Between the two round plates of a quadcopter's body, 380 mm across and 97 mm apart, a short stretch of wall must keep rain and fingers out; it carries no load. From the body's axis and the lower plate's top, y aft, it runs from an arm post on the 225° diagonal to x = −77 at the nose. The post is 6.5 mm wide up to 3.5 mm, 16 mm up to 31 mm and 11 mm above that, and above 80 mm its head widens to 74 mm. A 10 mm standoff at radius 180 and 235° offers a radial M3 thread 47 mm up. The same piece, turned half round, serves at the tail, where a door's edge comes to 76.5 mm from the centre line, so 200 are needed a year.

This is a light cover with an awkward outline, needed in small numbers. Sintered nylon gives the curve, the cut-outs and the screw boss in one piece without a mould, and matt black paint finishes it.

The wall is 2 mm thick with its outside at radius 189.5, just inside the plates' edge. It is 96 mm high, which leaves 0.5 mm at each plate so that it never carries the frame's load or jams between them. The same 0.5 mm is kept beside the arm post where it is 16 mm wide, and round its wider head. Between the two the post is only 11 mm wide, and an edge that ran straight up would leave an upright slot 3 mm wide and 48 mm high, which keeps fingers out but lets rain in. So the wall's edge steps 2.5 mm nearer the post from 31.5 mm up to the head, and keeps 0.5 mm there too. The 5 mm gap at the post's foot is only 3 mm high, and may stay as a drain.

One screw is enough because the boss has a hollow that fits the round standoff and stops the wall from shifting sideways. The screw's head sits in a pocket 9 mm wide and 11 mm high, below the outer surface.

CAD program (CadQuery, mm):

```python
"""Corner wall left."""

import math
import cadquery as cq

CLEAR = {2.5: 2.9, 3: 3.4, 4: 4.5, 5: 5.5}
PLATE_R = 190
DECK_LOW = 336  # top of the lower plate
DECK_HIGH = 433  # underside of the upper plate
STANDOFF_D = 10
STANDOFF_R, STANDOFF_SPREAD = 180, 10  # two standoffs flank each root post
WALL_SCREW_Z, WALL_POCKET, WALL_SEAT_R = 383, (9, 11), 187  # the wall screws sit in rectangular pockets
WALL_R, WALL_T, WALL_GAP = 189.5, 2, 0.5
WALL_H = DECK_HIGH - DECK_LOW - 2 * WALL_GAP
MOUTH = 77  # half the opening in the wall at nose and tail
SOCKET_W = 16
POST_W, POST_STEP = 11, 367  # the root post is as wide as its socket up to this height, and thinner above
SOCKET_FAR = 11.5
HIGH_Z = 427.5
YOKE_Z = HIGH_Z - SOCKET_FAR
SHELF_HALF = 37
UP = (True, True, False)


def polar(r, angle):
    return r * math.cos(math.radians(angle)), r * math.sin(math.radians(angle))


def wall_ring(start, end, post_angle):
    """The body wall between two angles, cut back round the root post and yoke; z = 0 is the lower plate's top."""
    post = cq.Plane(origin=(*polar(PLATE_R, post_angle), 0), xDir=(*polar(1, post_angle), 0), normal=(0, 0, 1))
    return (
        cq.Workplane("XZ")
        .moveTo(WALL_R - WALL_T / 2, WALL_GAP + WALL_H / 2)
        .rect(WALL_T, WALL_H)
        .revolve(end - start, (0, 0, 0), (0, 1, 0))
        .rotate((0, 0, 0), (0, 0, 1), start)
        .cut(cq.Workplane(post).box(40, POST_W + 2 * WALL_GAP, 2 * WALL_H + 10))
        .cut(cq.Workplane(post).box(40, SOCKET_W + 2 * WALL_GAP, 2 * (POST_STEP - DECK_LOW + WALL_GAP)))
        .cut(
            cq.Workplane(post)
            .workplane(offset=YOKE_Z - DECK_LOW - WALL_GAP)
            .box(40, 2 * (SHELF_HALF + WALL_GAP), 30, centered=UP)
        )
    )


def wall_saddle(wall, angle):
    """A boss that seats on a standoff, for one screw in a rectangular pocket."""
    w, h = WALL_POCKET
    x, y = polar(STANDOFF_R, angle)
    seat = cq.Plane(origin=(x, y, WALL_SCREW_Z - DECK_LOW), xDir=(0, 0, 1), normal=(*polar(1, angle), 0))
    boss = cq.Workplane(seat).workplane(offset=3.5).rect(h + 3, w + 3).extrude(WALL_R - STANDOFF_R - 4)
    pocket = cq.Workplane(seat).workplane(offset=WALL_SEAT_R - STANDOFF_R).rect(h, w).extrude(2 * WALL_T)
    standoff = cq.Workplane("XY", origin=(x, y, 0)).circle(STANDOFF_D / 2).extrude(WALL_H)
    screw = cq.Workplane(seat).circle(CLEAR[3] / 2).extrude(20)
    return wall.union(boss).cut(pocket).cut(standoff).cut(screw)


wall = wall_ring(-135, -100, -135)
mouth = cq.Workplane("XY").box(100, 3 * PLATE_R, 3 * WALL_H, centered=(False, True, True)).translate((-MOUTH, 0, 0))
wall = wall_saddle(wall.cut(mouth), -135 + STANDOFF_SPREAD)

result = wall
```
